Beside each driven wheel of a pallet robot, the lower side skin must come off sideways while the vehicle stands on the floor. This is that removable piece. Take x from the wheel's axle and z from the base plate's top. Fixed rails of 3 mm steel end at x −428.75 and 165.75, and the piece continues their outer face, 8 mm outside the base plate's edge. Two brackets, 40 mm wide, stand at x −380 and 115; their faces are 5 mm outside that edge and have M5 threads at z 40. A scanner looks along the side in a plane at z 92, which must stay clear. Trolleys and shoes will knock against it, and nothing may stick out to catch them. 60 a year.

Knocks and a flush joint with 3 mm rails both point to the same 3 mm S235, laser-cut, folded and painted. The face is 591.5 mm long, which leaves 1.5 mm seams at both ends, and 75 mm high, 17 mm below the scanner's plane.

Two countersunk M5 screws go in from the side, so nothing stands proud and no one has to reach underneath.

A strip held only at its ends would give in the middle when kicked. I fold the lower edge inward into a foot, 36 mm deep overall, that stiffens the face and rests on the base plate. It runs for 435 mm between the brackets and stays 10 mm clear of each, so the cover slides straight out. Small reliefs at the foot's ends keep the bend from tearing the face.

CAD program (build123d, mm):

```python
"""Wheel cover. It comes off from the side, with the vehicle on the floor.

Here z = 0 is the ground, and FLOOR is the base plate's top, 30 above it. y = 0 is the vehicle's middle.
"""

import math
from build123d import *

WIDTH = 1200
CLEARANCE = 24  # under the base plate
RAIL_T, RAIL_TOP = 3, 105
RAIL_SEAM_X, SEAM = -428, 1.5  # where the wheel cover ends, and the gap there
SLOT_FROM = 165
BASE_T = 6
FLOOR = CLEARANCE + BASE_T
RAIL_FLANGE = 36
COVER_SCREWS = (-380, 115)
COVER_SCREW_Z, COVER_HOLE, COVER_BRACKET_W = 70, 7, 40
SINK_D = 11.2  # ISO 10642 M5
CUT = Mode.SUBTRACT
SIDES = (1, -1)  # left and right, or front and rear


def block(x, y, z, mode=Mode.ADD):
    """A box between pairs of coordinates."""
    with Locations((sum(x) / 2, sum(y) / 2, sum(z) / 2)):
        Box(abs(x[1] - x[0]), abs(y[1] - y[0]), abs(z[1] - z[0]), mode=mode)


def flange(at, onward, toward, width, leg, t, angle=90):
    """An edge flange. at: the middle of the edge, on the face that becomes the bend's outside. leg: the flat length after the bend."""
    turn, centre = math.radians(angle), Vector(0, 2 * t)
    out, way = Vector(math.sin(turn), -math.cos(turn)), Vector(math.cos(turn), math.sin(turn))
    with BuildSketch(Plane(at, onward, Vector(onward).cross(Vector(toward)))) as section:
        with BuildLine():
            Line((0, 0), (0, t))
            CenterArc(centre, t, -90, angle)
            CenterArc(centre, 2 * t, -90, angle)
            Polyline(centre + out * t, centre + out * t + way * leg, centre + out * 2 * t + way * leg, centre + out * 2 * t)
        make_face()
    extrude(section.sketch, amount=width / 2, both=True)


COVER_FIXINGS = [Location((x, -WIDTH / 2, COVER_SCREW_Z), (90, 0, 0)) for x in COVER_SCREWS]  # Z points out of the cover


def rail_foot(at, inward, width):
    """The flange that a rail stands on, with a relief at each end"""
    middle, along = Vector(*at, FLOOR), Vector(inward[1], -inward[0], 0)
    with Locations(Plane(middle, along, (0, 0, 1))):
        block((-width / 2, width / 2), (0, RAIL_T), (0, 2 * RAIL_T), CUT)
        for s in SIDES:
            block((s * width / 2, s * (width / 2 + RAIL_T)), (0, RAIL_T), (0, 3 * RAIL_T), CUT)
    flange(middle + Vector(0, 0, 2 * RAIL_T), (0, 0, -1), (*inward, 0), width, RAIL_FLANGE - 2 * RAIL_T, RAIL_T)


y, (a, b) = -WIDTH / 2, COVER_SCREWS
with BuildPart() as cover:
    block((RAIL_SEAM_X + SEAM / 2, SLOT_FROM - SEAM / 2), (y, y + RAIL_T), (FLOOR, RAIL_TOP))
    rail_foot(((a + b) / 2, y), (0, 1), b - a - COVER_BRACKET_W - 20)
    with Locations(*COVER_FIXINGS):  # for two flush screws in its own colour
        CounterSinkHole(COVER_HOLE / 2, SINK_D / 2, RAIL_T, counter_sink_angle=90)

result = cover.part
```
